A short upright shaft takes a switch handle's turn through the bottom of the box to a driver inside, 90 degrees each way for 5,000 operations, and must bear 16 N m when someone hauls at the handle. Counting up from the handle's upper face, it passes a wave washer of 16.3 bore from 0 to 1, then 16.25 mm holes in the box wall from 1 to 2.5, a fixed frame from 11 to 13.5, and a cam from 13.75 to 16.25 that turns freely on it and presses sideways with up to about 620 N. The handle, 3 thick below 0, and the driver, 2.5 thick above 16.5, both have 11.1 mm square holes and may not work loose, on 2,000 units a year in dry rooms.

Three plates need a round shaft and two need a square one, so the hub is a 16 mm round, 16.5 long, with an 11 mm square at each end. The square measures 15.6 across its corners and so fits inside the round: both come from one bar, turned and then milled. Free-cutting steel suits that, and zinc protects it.

The round part has 0.25 mm of play in wall, frame and cam. The cam's side load, from spring and handle together, gives a mild 620 N / (16 x 2.5 mm) = 15.5 MPa, and the frame right below takes it up.

A haul twists the square with 16,000 N mm / 277 mm³ = 58 MPa; the bore adds only a little.

The squares are 2.8 and 2.3 long, 0.2 less than handle and driver are thick. A screw and washer at each end therefore clamp the plate against the round's shoulder, not against the square. One M6 thread runs right through and serves both screws. Each screw has a locking patch, since the handle's turning to and fro could otherwise work it loose.

The model, in build123d:

```python
"""Hub."""

from build123d import *

SHEET = 1.5
PLATE = 2.5
PLAY = 0.25
LEVEL = PLATE + PLAY
HANDLE_T = 3
HUB_ENDS = (HANDLE_T - 0.2, PLATE - 0.2)  # the squares stop short, so that the screws clamp handle and driver
HUB_D, HUB_SQUARE, HUB_GAP = 16, 11, 1  # a wave washer in the gap keeps the handle where it is left
DECK = 11
CAM_Z = DECK + PLAY
ROD_Z = CAM_Z + LEVEL
HUB_L = HUB_GAP + SHEET + ROD_Z
BOTTOM = (Align.CENTER, Align.CENTER, Align.MIN)

with BuildPart() as hub:
    Cylinder(HUB_D / 2, HUB_L, align=BOTTOM)
    with Locations((0, 0, -HUB_ENDS[0])):
        Box(HUB_SQUARE, HUB_SQUARE, HUB_L + sum(HUB_ENDS), align=BOTTOM)
    Hole(6 / 2)  # M6

result = hub.part
```
